The hub joins a carrier's wheel to its axle. Distances run outboard from the large end of the axle's taper, which measures 45 mm there, narrows 1:10 and is 72 mm long, with a 12 x 8 x 56 mm key at mid-length. An M12 end screw draws the hub on with 54 kN through a washer 46 mm across and 8 mm thick. The bearing housing, 96 mm across, ends 2 mm inboard. The wheel's 8 mm disc seats at 16 mm, has a 58.6 mm centre hole and goes on five M12 x 1.5 studs on a 108 mm circle, whose heads are 18 mm across and 4 mm thick. Shocks reach 650 Nm of torque, and skid turns bend the joint by about 520 Nm, in mud and water. 360 a year are needed.

Everything that must run true is round about one axis, so the hub is turned from C45 bar; keyway, stud holes and paint follow.

- **Taper bore:** 74 mm long, 2 mm more than the axle's taper, so the end washer pulls on the hub and never bottoms on the axle.
- **Torque:** at a friction of 0.12 the taper holds about 790 Nm, above the 650 Nm shock. The key is the second hold.
- **Boss:** 58 mm, which centres the wheel disc. At the keyway's corners 4.4 mm of wall remains; the taper's pressure of about 34 MPa pulls it to 34 x 20.7 / 4.4 = 160 MPa.
- **Flange:** 140 mm across and 12 mm thick, with five 12.5 mm holes for pressed-in knurled studs.
- **Neck:** it sets the flange 4 mm outboard, so the stud heads end level with the hub's back and clear the housing.
- **Recess:** 48 mm across and 8 mm deep, so the washer lies flush.

The part in build123d (millimetres):

```python
"""Hub. Drawn onto the axle's taper, which carries 790 Nm by friction; the key is its second hold."""

from math import cos, dist, radians, sin
from build123d import *

STUDS, STUD_R, STUD_KNURL, WHEEL_TURN = 5, 54, 12.5, -20
HUB_NECK, NECK_D, HUB_T, HUB_D, BOSS_D, HUB_L, HUB_BORE_L = 4, 86, 12, 140, 58, 82, 74
TAPER_D = 45
TAPER = 1 / 10
TAPER_L = HUB_BORE_L - 2
WASHER_D = 46
KEY_W = 12
KEY_H = 8
KEY_DEEP = 5
KEY_CORNER = 0.5
KEY_FLOOR = (TAPER_D - TAPER * TAPER_L / 2) / 2 - KEY_DEEP
HUB_KEYWAY = KEY_FLOOR + KEY_H + 0.3


def outline(points, plane=Plane.XY):
    """A closed sketch through corners (x, y) or (x, y, radius)."""
    with BuildSketch(plane) as sketch:
        Polygon(*[p[:2] for p in points], align=None)
        for x, y, *radius in points:
            if radius:
                fillet(sketch.vertices().sort_by_distance((x, y, 0))[0], radius[0])
    return sketch.sketch


def chamfered(points):
    """Corners (r, z), with each (r, z, size) replaced by the two ends of its chamfer."""
    result = []
    for before, (r, z, *size), after in zip(points[-1:] + points[:-1], points, points[1:] + points[:1]):
        for q in (before[:2], after[:2]) if size else [None]:
            f = size[0] / dist(q, (r, z)) if size else 0
            result.append((r + (q[0] - r) * f, z + (q[1] - z) * f) if size else (r, z))
    return result


def half_section(points):
    return outline(chamfered(points), Plane.XZ)


def circles(d, spots, plane=Plane.XY):
    with BuildSketch(plane) as sketch:
        with Locations(*spots):
            Circle(d / 2)
    return sketch.sketch


def ring_of(count, radius, start=0):
    return [(radius * cos(radians(start + 360 * k / count)), radius * sin(radians(start + 360 * k / count))) for k in range(count)]


def level(z):
    return Plane.XY.offset(z)


HUB = [(TAPER_D / 2, 0, 1), (NECK_D / 2, 0, 1), (NECK_D / 2, HUB_NECK), (HUB_D / 2, HUB_NECK, 1), (HUB_D / 2, HUB_NECK + HUB_T, 1), (BOSS_D / 2, HUB_NECK + HUB_T),
       (BOSS_D / 2, HUB_L, 1.5), (WASHER_D / 2 + 1, HUB_L, 0.5), (WASHER_D / 2 + 1, HUB_BORE_L), ((TAPER_D - TAPER * HUB_BORE_L) / 2, HUB_BORE_L, 0.5)]


def keyway(width, reach):
    return outline([(0, -width / 2), (reach, -width / 2, KEY_CORNER), (reach, width / 2, KEY_CORNER), (0, width / 2)])


with BuildPart() as part:
    revolve(half_section(HUB), Axis.Z)
    extrude(keyway(KEY_W, HUB_KEYWAY), HUB_L, mode=Mode.SUBTRACT)
    extrude(circles(STUD_KNURL, ring_of(STUDS, STUD_R, WHEEL_TURN), level(HUB_NECK)), HUB_T, mode=Mode.SUBTRACT)

result = part.part
```
